- An instrument bay has a ring at each end and a thin tube between them. Two bars tie the rings together and carry the instrument tray.
- The rings' facing surfaces are 237 mm apart; the front one is the datum.
- Each bar is centred 78 mm to one side of the hull's axis and 28 mm below it. An M8 screw through each ring enters it by 14 mm.
- The tray lies 20.5 mm below the axis, on M4 screws at 39 and 199 mm.
- Room: the rings' spigots leave a radius of 96 mm over the first and last 18 mm, the tube 101.6 mm between them. A 22 mm ballast bar runs parallel, 64 mm out and 50 mm down.
- Loads: up to 0.5 kN pull, the whole vehicle's weight hung end-on from one ring, and half of a 5 kg tray. At 200 m the sea also presses the rings together with 71 kN. The tube is there to carry that: it too is 237 mm long between the rings, and has 1976 mm² of aluminium where it is thinnest.
- Make 80 a year.

Half a kilonewton is little for aluminium: a 15 mm square bar with an M8 hole has 175 mm² left, so it sees 3 MPa. The sea loads it more. Bars and tube are equally long and shorten together, so 71 kN over 1976 + 2 x 225 mm² makes at most 29 MPa: a push of 6.6 kN in each bar, and 38 MPa at its holes. It is really about a third of that, because the sea squeezes the tube's girth too: 2 MPa on a radius of 106 mm and a 3 mm wall is 71 MPa, which lengthens the tube as much as 0.33 x 71 = 23 MPa of push shortens it. So the tube takes some 46 kN before the bars feel any, and the other 25 kN makes 10 MPa, or 2.3 kN in each bar. 6061-T6 yields at about 275 MPa, and the bar would buckle only at some 50 kN. The thread decides the size. Fifteen millimetres leaves 3.5 mm of wall round M8, and puts the top face 7.5 mm above the centreline, just where the tray has to lie.

A square section gives the tray a flat seat without milling. It also stays about 5 mm clear of the ballast bar.

The piece is 6061-T6 bar, sawn a millimetre over and then faced at both ends to the tube's length, 237 mm, or up to 0.1 mm under, so that it meets both rings. It must never be longer than the tube: 0.3 mm over, as a saw may leave it, would hold the rings off the tube, and each bar would take about 20 kN before the tube bore anything. The end holes are tapped 16 mm deep for 14 mm of screw, and the two M4 holes on top are 8 mm deep.

The model, in CadQuery:

```python
"""Bay bar."""

import math
import cadquery as cq

AFT = (1, 0, 0)
FORE = (-1, 0, 0)
DOWN = (0, 0, -1)
NOSE_L, TUBE_L, BAY_L, BAND = 213, 473, 305, 16
SPIGOT_L = 18
BAY_TUBE_L = BAY_L - 2 * (BAND + SPIGOT_L)
FRONT_RING_X = NOSE_L + TUBE_L
BAR_W = 15
BAY_X = FRONT_RING_X + BAND
BAY_TRAY_X = BAY_X + 24
BAY_TRAY_SCREWS = (15, 175)
COARSE = {3: 0.5, 4: 0.7, 5: 0.8, 6: 1, 8: 1.25, 10: 1.5}
POINT = math.tan(math.radians(31))  # of a 118 degree drill


def tap(body, spots, along, size, depth):
    """Holes that enter at the spots. A blind one ends in the drill's point."""
    pitch = COARSE[size]
    core, floor = (size - pitch) / 2, depth + 2.5 * pitch
    outline = [
        (0, -1),
        (size / 2, -1),
        (size / 2, depth),
        (core, depth),
        (core, floor),
        (0, floor + core * POINT),
    ]
    tool = cq.Workplane("XZ").polyline(outline).close().revolve(360, (0, 0, 0), (0, 1, 0)).val()
    for spot in spots:
        plane = cq.Plane(origin=spot, normal=along)
        body = body.cut(cq.Workplane(obj=tool.moved(plane.location)))
    return body


bar = cq.Workplane("XY").box(BAY_TUBE_L, BAR_W, BAR_W, centered=(False, True, True))
bar = tap(bar, [(0, 0, 0)], AFT, 8, 16)
bar = tap(bar, [(BAY_TUBE_L, 0, 0)], FORE, 8, 16)
bar = tap(bar, [(BAY_TRAY_X - BAY_X + x, 0, BAR_W / 2) for x in BAY_TRAY_SCREWS], DOWN, 4, 8)

result = bar
```
